The plate closes the aluminium gear case behind a robot's elbow and carries three servo motors. Looking at the plate from outside, x and y start at the central gear axis.

- Motor axes are at (−24.3, −137.9), (−99.9, −5.2) and (−25.9, 96.6). Each motor has a 95 mm pilot with an O-ring, a 100 mm square flange and four M8 screws on a 115 mm circle at 45°, the first motor's turned 20° further. Each weighs 5 kg.
- Pinions up to 92 mm across leave with their motors.
- A bearing 32 mm outside and 7 mm wide, plus a 1.6 mm spring washer, stands out of the case at (0, 0).
- The case has M8 threads at (70, 104), (−112, 88), (−122, −92), (−98, −196), (48, −196), (80, −92), and 8 mm dowels 10 mm proud at (48, 124), (−108, −122). Its face spans x −158 to 115, y −252 to 161.
- Oil is filled and levelled through M10 plugs. A bead of liquid gasket seals the plate's face to the case.
- 300 a year.

Three gear meshes depend on where the motors sit, so pilots and central bearing seat are bored in one plate, and two dowels place it on the case. I use 6061 aluminium, which expands with the aluminium case.

The outline is laser-cut with stock left in the bores, which are then bored to size. The three 95 mm holes go right through, so every pinion passes with its motor, and the motors' own O-rings close them. Nearly 31 mm of metal stands between the two closest motor bores, and 6.6 mm between one bore and the outer edge.

The plate is 20 mm thick so that the motor threads can end blind. With 12 mm of thread, run-out and drill point, about 3.5 mm remains, and no oil creeps out along the screws. The bearing seat is 8.6 mm deep from the case side and holds ring and spring washer. Two M10 threads take the oil plugs.

The part in FreeCAD (millimetres):

```python
"""Motor plate."""

import math
import FreeCAD as App
import Part
from FreeCAD import Vector

PITCH = {3: 0.5, 4: 0.7, 5: 0.8, 6: 1, 8: 1.25, 10: 1.5, 12: 1.75, 16: 2, 20: 2.5}  # ISO 261 coarse
CLEAR = {3: 3.4, 4: 4.5, 5: 5.5, 6: 6.6, 8: 9, 10: 11, 12: 13.5, 16: 17.5, 20: 22}  # ISO 273 medium
STOCK = 3  # cutters of bores start at least this far above the face
LEAD_IN = 0.6
EDGE_BREAK = 0.5  # on cut edges that a hand meets
X, Z = Vector(1, 0, 0), Vector(0, 0, 1)


def polar(r, degrees):
    return r * math.cos(math.radians(degrees)), r * math.sin(math.radians(degrees))


def spaced(count, start=0):
    return [start + 360 * k / count for k in range(count)]


def circle_of(pcd, angles):
    return [polar(pcd / 2, a) for a in angles]


def moved(plane, x=0, y=0, z=0, turn=0):
    return plane * App.Placement(Vector(x, y, z), App.Rotation(Z, turn))


WRIST_MOTOR = {"pilot": 95, "pcd": 115, "screw": 8}
BEARINGS = {"6804": (20, 32, 7)}  # ISO 15
WAVE_WASHER = 26.4, 31.6, 0.4, 1.6  # bore, outside, sheet, fitted height (3 when free)
PLATE_T = 20
# Gears and pinions: module, teeth
J4_GEAR = 2, 96
J4_PINION = 2, 44
J4_MOTOR_ANGLE = 260
J5_GEAR = 2, 64
J5_PINION = 2, 36
J5_MOTOR_ANGLE = 183
J6_GEAR = 2, 58
J6_PINION = 2, 42
J6_MOTOR_ANGLE = 105
WRIST_STAGES = [(J4_GEAR, J4_PINION, J4_MOTOR_ANGLE), (J5_GEAR, J5_PINION, J5_MOTOR_ANGLE), (J6_GEAR, J6_PINION, J6_MOTOR_ANGLE)]
WRIST_MOTORS_AT = [polar(g[0] * (g[1] + p[1]) / 2, a) for g, p, a in WRIST_STAGES]
WRIST_MOTOR_TURNS = 20, 0, 0  # the plugs of J4 lean away from the J5 motor
PLATE_OUTLINE = [(111, 157, 95), (-154, 157, 95), (-154, -95, 150), (-92, -247, 70), (49, -247, 70), (111, -95, 150)]
PLATE_SCREWS = [(70, 104), (-112, 88), (-122, -92), (-98, -196), (48, -196), (80, -92)]
PLATE_DOWELS = [(48, 124), (-108, -122)]
UNDER_PLATE = App.Placement(Vector(0, 0, 0), App.Rotation(X, 180))
PLATE_TOP = App.Placement(Vector(0, 0, PLATE_T), App.Rotation())


def outline(points):
    """A face through corners (x, y, radius)."""
    corners, edges = [], []
    for before, corner, after in zip([points[-1], *points], points, [*points[1:], points[0]]):
        p = Vector(corner[0], corner[1], 0)
        a = (Vector(before[0], before[1], 0) - p).normalize()
        b = (Vector(after[0], after[1], 0) - p).normalize()
        half = math.acos(a.dot(b)) / 2
        leg = corner[2] / math.tan(half)
        middle = p + (a + b).normalize() * (corner[2] / math.sin(half) - corner[2])
        corners.append((p + a * leg, middle, p + b * leg))
    for (start, middle, end), following in zip(corners, [*corners[1:], corners[0]]):
        edges.append(Part.Arc(start, middle, end).toShape())
        edges.append(Part.LineSegment(end, following[0]).toShape())
    return Part.Face(Part.Wire(edges))


def drill(plane, points, d, depth, kind="through"):
    """Holes with their drill points; threads stand at the major diameter."""
    if "through" in kind:
        cutter = Part.makeCylinder(d / 2, depth + 2, Vector(0, 0, -depth - 1))
    else:
        if kind == "tap":
            core, deep = round(d - PITCH[d] + 0.01, 1) / 2, depth + 2 * PITCH[d]
        else:  # ream
            core, deep = round(d - 0.25, 1) / 2, depth + 1
        tip = core * math.tan(math.radians(31))
        cutter = Part.makeCylinder(d / 2, depth + 1, Vector(0, 0, -depth)).multiFuse([
            Part.makeCylinder(core, deep - depth, Vector(0, 0, -deep)),
            Part.makeCone(0, core, tip, Vector(0, 0, -deep - tip)),
        ])
    return [cutter.transformed(moved(plane, x, y).toMatrix()) for x, y in points]


def bore(plane, d, depth):
    """A bore with a lead-in at its mouth."""
    cutter = Part.makeCylinder(d / 2, depth - LEAD_IN, Vector(0, 0, -depth))
    mouth = Part.makeCone(d / 2, d / 2 + LEAD_IN + STOCK, LEAD_IN + STOCK, Vector(0, 0, -LEAD_IN))
    return cutter.fuse(mouth).transformed(plane.toMatrix())


plate = outline(PLATE_OUTLINE).extrude(Vector(0, 0, PLATE_T))
plate = plate.makeChamfer(EDGE_BREAK, [e for e in plate.Edges if e.BoundBox.ZLength < 1])

cutters = [bore(moved(PLATE_TOP, *at), WRIST_MOTOR["pilot"], PLATE_T + 0.5) for at in WRIST_MOTORS_AT]
cutters.append(bore(UNDER_PLATE, BEARINGS["6804"][1], BEARINGS["6804"][2] + WAVE_WASHER[3]))
for at, turn in zip(WRIST_MOTORS_AT, WRIST_MOTOR_TURNS):
    cutters += drill(moved(PLATE_TOP, *at, turn=turn), circle_of(WRIST_MOTOR["pcd"], spaced(4, 45)), WRIST_MOTOR["screw"], 12, "tap")
cutters += drill(PLATE_TOP, PLATE_SCREWS, CLEAR[8], PLATE_T)
cutters += drill(UNDER_PLATE, [(x, -y) for x, y in PLATE_DOWELS], 8.05, 12, "ream")
cutters += drill(PLATE_TOP, [(62, 40), (60, -40)], 10, PLATE_T, "tap through")  # fill, and level with the forearm level, where all three gears dip; with the wrist up they drain the case

for cutter in cutters:
    plate = plate.cut(cutter)

result = plate
Part.show(result)
```
